- This part carries the return pulley of a belt drive and lets the fitter tighten the belt.
- Datum: top of the plywood base, straight under the pulley's middle; x along the belt, y across it.
- The pulley's axle must lie 25 mm above the base. It is clamped in two bought shaft supports with a centre height of 20 mm, standing at y −12 and +12. Each foot is 42 × 14 mm and 6 mm thick, with 5.5 mm holes at x ±16.
- Base: 18 mm plywood; the fitter reaches it only from above.
- Belt pull: up to 100 N along x, towards −x.
- Adjustment: at least 5 mm along x.
- Room, adjustment included: x −34 (other supports) to +38 (edge of the base).
- Indoors, with occasional spilled drinks; 20 needed a year.

The supports bring the axle to 20 mm and the belt needs 25 mm, so the plate is 5 mm thick. Aluminium at that thickness also takes M5 threads one diameter deep. Four tapped holes at x ±16, y ±12 hold the supports from above, with no nuts underneath.

For tightening, the whole plate slides. Four slots, 5 mm wide with 6 mm between their end centres, run along the belt. They take 4.2 mm wood-holding screws under washers of 9 mm, which bridge each slot by 2 mm a side. The slots lie outside the supports' feet, so a screwdriver reaches them while the belt is under tension.

The outline is 57 × 98 mm. With 3 mm of movement either way it reaches x ±31.5, inside the room on both sides. Its middle lies 6 mm behind the belt. The plate is flat, so one laser cut makes outline, slots and tapping holes; powder coat protects it from spills.

The model, in OpenSCAD:

```openscad
// Idler plate. The origin is the middle of its underside, at y +6 from the brief's datum.

$fn = 96;
eps = 0.01;

SLAB = 5;
GLASS_Y = 100;
SK_T = 14;
SK_HOLES = [-16, 16];
BELT_Y = 94;
IDLER_PLATE_W = 57;
IDLER_PLATE_D = 98;
IDLER_TAKE_UP = 6;
IDLER_PLATE_SCREWS = [for (u = [-19, 19], v = [-42, 42]) [u, v]];
IDLER_GAP = 10;
IDLER_SUPPORT_Y = [for (side = [-1, 1]) BELT_Y + side * (IDLER_GAP + SK_T) / 2];
CORNER_R = 2;
SCREW_D = 5;

module rounded_rectangle(w, d, r) {
    offset(r = r)
        square([w - 2 * r, d - 2 * r], center = true);
}

module slot(length, d) {
    hull()
        for (x = [-length / 2, length / 2])
            translate([x, 0])
                circle(d = d);
}

difference() {
    linear_extrude(SLAB)
        difference() {
            rounded_rectangle(IDLER_PLATE_W, IDLER_PLATE_D, CORNER_R);
            for (p = IDLER_PLATE_SCREWS) // the plate slides to tighten the belt
                translate(p)
                    slot(IDLER_TAKE_UP, SCREW_D);
        }
    for (y = IDLER_SUPPORT_Y, u = SK_HOLES)
        translate([u, y - GLASS_Y, -eps])
            cylinder(h = SLAB + 2 * eps, d = SCREW_D);
}
```
